Cameras hang from two rails below a drone's tray, and four of these brackets carry the rails. Datum: the rail's axis; y up toward the tray.

- Rail: 12 mm tube, held in a rubber grommet against vibration. The grommet fits a 16 mm bore in a 6 mm thick wall; its lips are 19 mm across.
- Tray: 1.5 mm carbon-epoxy sheet, underside at y 13. Two M3 x 6 screws come down through it, 9 mm either side of the rail; no nuts or tools can be used from below.
- Load: a quarter of 4 kg at 3 g, about 30 N downward.
- Keep within 15 mm below the axis, to leave height for the payload.
- 1,200 a year; outdoor use.

The grommet sets the thickness at 6 mm and the bore at 16 mm, so what remains is to put metal round the bore and threads above it.

The outline is a 24 mm half-round below and straight sides up to the tray. That leaves 4 mm of wall round the bore and 5 mm between bore and tray, ample for 30 N. It ends 12 mm below the rail's axis.

The screws come from above, so the bracket itself is tapped. Straight over the bore there would be only 5 mm of depth. At 9 mm to each side the blind holes run down beside it, with 7 mm of thread and about 1 mm of metal left to the bore. An M3 x 6 screw uses 4.5 mm of that.

The load doesn't call for a stronger alloy than 6061. Bare aluminium would corrode against the carbon tray in the wet, so the machined bracket is anodised, which insulates its top face from the sheet. The outline is milled from plate, and the bore has a 0.5 mm lead-in on both faces, so the grommet isn't cut when pushed in.

The part in build123d (millimetres):

```python
"""Hanger. About the rail's axis, which is z; +y is toward the tray."""

import math
from build123d import *

PITCH = {3: 0.5, 4: 0.7, 6: 1.0}
TAP_DEPTH = 7
LEAD_IN = 0.5
RAIL_DROP = 13
HANGER_W = 24
HANGER_T = 6
HANGER_BORE = 16
HANGER_SCREW_X = 9
SIDES = (-1, 1)


def tan(angle):
    return math.tan(math.radians(angle))


def outline(corners):
    """A polygon of (x, y) or (x, y, radius) corners."""
    points = [c[:2] for c in corners]
    if sum(a[0] * b[1] - b[0] * a[1] for a, b in zip(points, points[1:] + points[:1])) < 0:
        points.reverse()
    with BuildSketch() as sketch:
        Polygon(*points, align=None)
        for corner in corners:
            if len(corner) > 2:
                fillet(sketch.vertices().sort_by_distance(corner[:2])[0], corner[2])
    return sketch.sketch


def spun(profile):
    """A solid of revolution about z from (radius, z) points."""
    with BuildPart() as solid:
        with BuildSketch(Plane.XZ):
            add(outline(profile))
        revolve(axis=Axis.Z)
    return solid.part


def tapped_hole(size, depth):
    """A blind thread from z = 0 down, drilled three pitches deeper."""
    core, floor = (size - PITCH[size]) / 2, depth + 3 * PITCH[size]
    return spun([(0, 0), (size / 2, 0), (size / 2, -depth), (core, -depth), (core, -floor), (0, -floor - core / tan(59))])


def socket_bore(d, depth, lead_in=LEAD_IN):
    """A flat-bottomed bore from z = 0 down, with its lead-in."""
    return spun([(0, 0), (d / 2 + lead_in, 0), (d / 2, -lead_in), (d / 2, -depth), (0, -depth)])


def hanger_side():
    with BuildSketch() as side:
        Circle(HANGER_W / 2)
        Rectangle(HANGER_W, RAIL_DROP, align=(Align.CENTER, Align.MIN))
    return side.sketch


with BuildPart() as hanger:
    extrude(hanger_side(), amount=HANGER_T / 2, both=True)
    with Locations(Pos(0, 0, HANGER_T / 2), Pos(0, 0, -HANGER_T / 2) * Rot(180, 0, 0)):
        add(socket_bore(HANGER_BORE, HANGER_T), mode=Mode.SUBTRACT)
    with Locations(*[Pos(s * HANGER_SCREW_X, RAIL_DROP, 0) * Rot(-90, 0, 0) for s in SIDES]):
        add(tapped_hole(3, TAP_DEPTH), mode=Mode.SUBTRACT)

result = hanger.part
```
